Job: the hand of a desktop robot, fixed to the moving case of the elbow servo. It has no drive; pupils hang or wedge light props on it.

All distances are from the elbow axis, along the forearm:
- The case is 19.6 wide and ends at 26. Its two flat faces are 22 apart, with M1.6 threads at 23.9, 7.7 each side of centre. Raised panels on both faces end at 21.5.
- The elbow's bracket sweeps a radius of 19 as the joint turns 90 degrees each way.
- A 50 g prop is carried at 55 or further out.
- The tip must take a knock of 30 N from any side, since the robot falls and gets handled.
- Quantity: 200 a year, without a dedicated tool.

Two fingers, one on each face of the case, give a fork that props can hang on. Left separate, each would bend at its screws under a knock. A palm along their rear edges, 18 mm long, ties them into a frame, so a sideways knock reaches the case mostly as push and pull. The front stays open.

Beyond the palm each finger stands alone. At the small hole 50 mm out, a tip load of 30 N at 64 mm gives 420 N mm on a net section 10.1 mm wide and 2 mm thick, or 62 MPa. The 2 mm sheet leaves margin for local peaks at the palm's corners and the screws.

The piece is one laser blank of 5052, with both fingers bent up from the palm. They taper to a tip of 4 mm radius and start at 21.8 mm, past the raised panels. The screw holes and the 1.5 mm finger holes are finer than the sheet is thick, so they are drilled.

The model, in build123d:

```python
"""Claw. Two tapered fingers on the elbow servo, joined by a palm along their rear edges."""

from math import acos, atan2, cos, hypot, radians, sin
from build123d import *

T = 1.2  # flange()'s default; the claw passes CLAW_T instead
CLAW_T = 2  # a fingertip bears a knock of 30 N
CLEAR_M16 = 1.8
SERVO_L = 35.8
SERVO_W = 19.6
HALF = SERVO_W / 2
TAIL = SERVO_L - HALF
CASE = 11  # the faces that brackets seat on
FIT = 0.1  # a side, in every U that goes over a case; each U is bent to a gauge block within 0.1, and its screws draw it shut
SEAT = CASE + FIT
CORNER_INSET = 2.1
SIDE_HOLE, TAIL_HOLE = HALF - CORNER_INSET, TAIL - CORNER_INSET
TAIL_HOLES = [(-SIDE_HOLE, TAIL_HOLE), (SIDE_HOLE, TAIL_HOLE)]
SEAT_EDGE = TAIL_HOLE - CORNER_INSET  # where a bracket ends on the case
FINGER, FINGER_R, TAPER_Y, PALM_FROM, PALM_L = 64, 4, 27, 4, 18
FINGER_HOLES, FINGER_HOLE_D, CLAW_NOTCH_R = (50, 60), 1.5, 4
Z = Vector(0, 0, 1)


def flange(root, along, toward, length, angle=90, t=T):
    """Section of a bend and the straight after it. The sheet's outside runs along to root and there turns toward."""
    turn, middle = radians(angle), Vector(0, 2 * t)
    out, on = Vector(sin(turn), -cos(turn)), Vector(cos(turn), sin(turn)) * length
    outer, inner = middle + out * 2 * t, middle + out * t
    with BuildSketch(Plane(root, x_dir=along, z_dir=along.cross(toward))) as section:
        with BuildLine():
            RadiusArc((0, 0), outer, -2 * t)
            Polyline(outer, outer + on, inner + on, inner)
            RadiusArc(inner, (0, t), t)
            Line((0, t), (0, 0))
        make_face()
    return section.sketch


tip = FINGER - FINGER_R
touch = atan2(TAPER_Y - tip, HALF) + acos(FINGER_R / hypot(HALF, tip - TAPER_Y))
x, y = FINGER_R * cos(touch), tip + FINGER_R * sin(touch)
along, out = Vector(sin(touch), cos(touch)), Vector(-cos(touch), sin(touch))
palm = Vector(-HALF, TAPER_Y) + along * (PALM_FROM + PALM_L / 2)
with BuildPart() as piece:
    with BuildSketch(Plane.XY.offset(SEAT)):
        with BuildLine():
            Polyline((-x, y), (-HALF, TAPER_Y), (-HALF, SEAT_EDGE), (HALF, SEAT_EDGE), (HALF, TAPER_Y), (x, y))
            ThreePointArc((x, y), (0, FINGER), (-x, y))
        make_face()
        with Locations((0, SEAT_EDGE)):
            Circle(CLAW_NOTCH_R, mode=Mode.SUBTRACT)
        with Locations(*TAIL_HOLES):
            Circle(CLEAR_M16 / 2, mode=Mode.SUBTRACT)
        with Locations(*[(0, at) for at in FINGER_HOLES]):
            Circle(FINGER_HOLE_D / 2, mode=Mode.SUBTRACT)
    extrude(amount=CLAW_T, dir=Z)
    extrude(flange(palm + Z * (SEAT + CLAW_T), out, -Z, SEAT - CLAW_T, t=CLAW_T), PALM_L / 2, both=True)
    mirror(about=Plane.XY)

result = piece.part
```
